This closes the grease window in the side of a robot's elbow housing. Fitters take it off to grease a reducer; otherwise it keeps dust and oil mist out.

Take the lowest front screw as datum, x rearward and y up, on a flat machined seat. The housing has six M4 threads, 7 mm deep: (0, 0), (27, 0), (0, 42.5), (56, 42.5), (0, 74.5) and (56, 74.5). The window is 26 mm wide with round ends, from y 9.5 to 65.5, centred on x 21. The seat reaches at least 5 mm beyond the outer screws, and up to 16 mm at the front.

The robot's lower arm swings past 17 mm above the seat, so everything, screw heads included, must stay below that. The plate carries no load beyond its gasket's pressure and the odd knock. Quantity: 600 a year.

I cast the plate in A356 with a 4 mm flange and a raised middle 9 mm high, which stiffens it over the window. The upper four screws sit in 17 mm pockets, so their 4 mm heads end 1 mm below the surface. The highest point leaves 8 mm to the lower arm.

Toward the lower two screws the raised part slopes down to the flange, and those heads stand free at 8 mm.

It is sand cast face down, with 5° of draft on the raised part and pockets so that it leaves the mould easily. The joint face has 2 mm of stock and is milled flat for the gasket, and the six 4.5 mm holes are drilled from the same side. M4 x 10 screws then reach 6 mm into the threads.

CAD program (build123d, mm):

```python
"""Side plate. x runs rearward and y up as in the brief, but its datum screw is at (-77, 55.5); the joint face is z = 0, and z points away from the housing."""

import math
from collections import namedtuple
from build123d import *

DRAFT = 1.2  # degrees, where a call gives none; here each gives its own
STOCK = 2  # cast on faces that are machined
LEAD_IN = 0.5
PITCH = {3: 0.5, 4: 0.7, 5: 0.8, 6: 1, 8: 1.25, 12: 1}  # M12 x 1 for lamp, tool sockets and air unions
CLEARANCE = {3: 3.4, 4: 4.5, 5: 5.5, 6: 6.6, 10: 11}
SIDE_PLAN = [(-81, 53, 3), (-48, 53, 3), (-18.5, 95, 3), (-18.5, 133, 3), (-88, 133, 3), (-90, 62, 3)]
SIDE_CROWN = [(-80, 65, 3), (-41, 65, 3), (-19.5, 95, 3), (-19.5, 132, 3), (-80, 132, 3)]
SIDE_SCREWS = [(-77, 130), (-21, 130), (-77, 98), (-21, 98), (-77, 55.5), (-50, 55.5)]
SIDE_FLANGE = 4
SIDE_HEIGHT = 9
SIDE_CREASE = (62, 84)
SIDE_POCKET_D = 17
DOWN = (0, 0, -1)


def polar(radius, angle, centre=(0, 0)):
    return centre[0] + radius * math.cos(math.radians(angle)), centre[1] + radius * math.sin(math.radians(angle))


def at_z(z, spots=((0, 0),)):
    return [Vector(s[0], s[1], z) for s in spots]


def facing(point, up):
    """The plane through a point that looks along up."""
    up = Vector(up).normalized()
    across = Vector(0, 1, 0) if abs(up.X) > 0.99 else Vector(1, 0, 0)
    return Plane(point, across - up * across.dot(up), up)


def wrap(circles, grow=0):
    """The face inside a band round the circles, grown all round."""
    discs = [((x, y), r + grow) for x, y, r in circles]
    if len(discs) == 1:
        return Face(Wire.make_circle(discs[0][1], Plane(Vector(*discs[0][0]))))
    pairs = list(zip(discs, discs[1:] + discs[:1]))
    normals = [math.degrees(math.atan2(b[1] - a[1], b[0] - a[0]) - math.acos((ra - rb) / math.dist(a, b))) for (a, ra), (b, rb) in pairs]
    edges = []
    for k, ((a, ra), (b, rb)) in enumerate(pairs):
        come, go = normals[k - 1], normals[k]
        turn = (go - come) % 360 if ra > 0 else -((come - go) % 360)
        edges.append(Edge.make_three_point_arc(*(polar(ra, come + turn * part, a) for part in (0, 0.5, 1))))
        edges.append(Edge.make_line(polar(ra, go, a), polar(rb, go, b)))
    return Face(Wire(edges))


def lean(depth, draft=DRAFT):
    return abs(depth) * math.tan(math.radians(draft))


def drafted(plane, circles, start, end, grow=0, edge=0, draft=DRAFT):
    """A body with that outline at start, which leans in toward end, where its edge is rounded."""
    with BuildPart() as body:
        loft([plane.offset(start) * wrap(circles, grow), plane.offset(end) * wrap(circles, grow - lean(end - start, draft))], ruled=True)
        if edge:
            fillet(body.faces().sort_by(Axis(plane.origin, plane.z_dir * (end - start)))[-1].edges(), edge)
    return body.part


def cut_away(*bodies):
    add(list(bodies), mode=Mode.SUBTRACT)


Cut = namedtuple("Cut", "kind name up spots size depth cored fit walls through", defaults=(0, False, False, 0))


def faced(name, up, centre, size, stock=STOCK + 1, walls=False):
    """A flat of that size; all within stock above it goes. With walls, the cutter stays inside it."""
    return Cut("face", name, up, [Vector(centre)], size, stock, walls=walls)


def drilled(name, up, spots, diameter, depth):
    return Cut("drill", name, up, spots, diameter, depth)


def tap_drill(cut):
    """Diameter and depth of the hole under a thread or reamer."""
    if cut.kind == "ream":
        return cut.size - 0.2, max(cut.depth, cut.through) + 1
    return {8: 6.8}.get(cut.size, cut.size - PITCH[cut.size]), cut.depth + 2.5 * PITCH[cut.size]


def cutter(cut):
    """What one feature takes away, with its mouth at the origin."""
    with BuildPart() as tool:
        if cut.kind == "face":
            Box(*cut.size, cut.depth + 1, align=(Align.CENTER, Align.CENTER, Align.MIN))
        elif cut.kind == "slot":
            width, travel = cut.size[0], facing((0, 0, 0), cut.up).to_local_coords(cut.size[1])
            with BuildSketch():
                SlotCenterToCenter(travel.length, width, rotation=math.degrees(math.atan2(travel.Y, travel.X)))
            extrude(amount=-cut.depth)
        else:
            radius = cut.size / 2
            side = [(radius + LEAD_IN, 0), (radius, -LEAD_IN)] if cut.fit else [(radius, 0)]
            side.append((radius, -cut.depth))
            if cut.kind in ("tap", "ream"):
                core, deep = tap_drill(cut)
                side += [(core / 2, -cut.depth), (core / 2, -deep)]
            point = 0 if cut.kind in ("bore", "lead") else side[-1][0] / math.tan(math.radians(59))
            with BuildSketch(Plane.XZ):
                Polygon((0, 0), (0, side[-1][1] - point), *side[::-1], align=None)
            revolve(axis=Axis.Z)
    return tool.part


def machine(cuts):
    """Cuts the features from the part that is being built."""
    for cut in cuts:
        tool = cutter(cut)
        cut_away(*(facing(spot, cut.up).location * tool for spot in cut.spots))


def side_plate_blank():
    foot, crease = SIDE_CREASE
    with BuildPart() as blank:
        add(drafted(Plane.XY, SIDE_CROWN, 0, SIDE_HEIGHT, edge=1.5, draft=5))
        split(bisect_by=facing((0, foot, SIDE_FLANGE + 0.5), (0, SIDE_FLANGE + 0.5 - SIDE_HEIGHT, crease - foot)), keep=Keep.BOTTOM)
        cut_away(*(drafted(Plane.XY, [(*spot, SIDE_POCKET_D / 2)], SIDE_HEIGHT + 1, -1, grow=0.5, draft=5) for spot in SIDE_SCREWS[:4]))
        add(drafted(Plane.XY, SIDE_PLAN, -STOCK, SIDE_FLANGE, draft=2))
    return blank.part


def side_plate_cuts():
    box = wrap(SIDE_PLAN).bounding_box()
    return [faced("joint face", DOWN, box.center(), (box.size.X + 2, box.size.Y + 2)),
            drilled("screws", DOWN, at_z(0, SIDE_SCREWS), CLEARANCE[4], SIDE_FLANGE + 0.5)]


with BuildPart() as plate:
    add(side_plate_blank())
    machine(side_plate_cuts())

result = plate.part
```
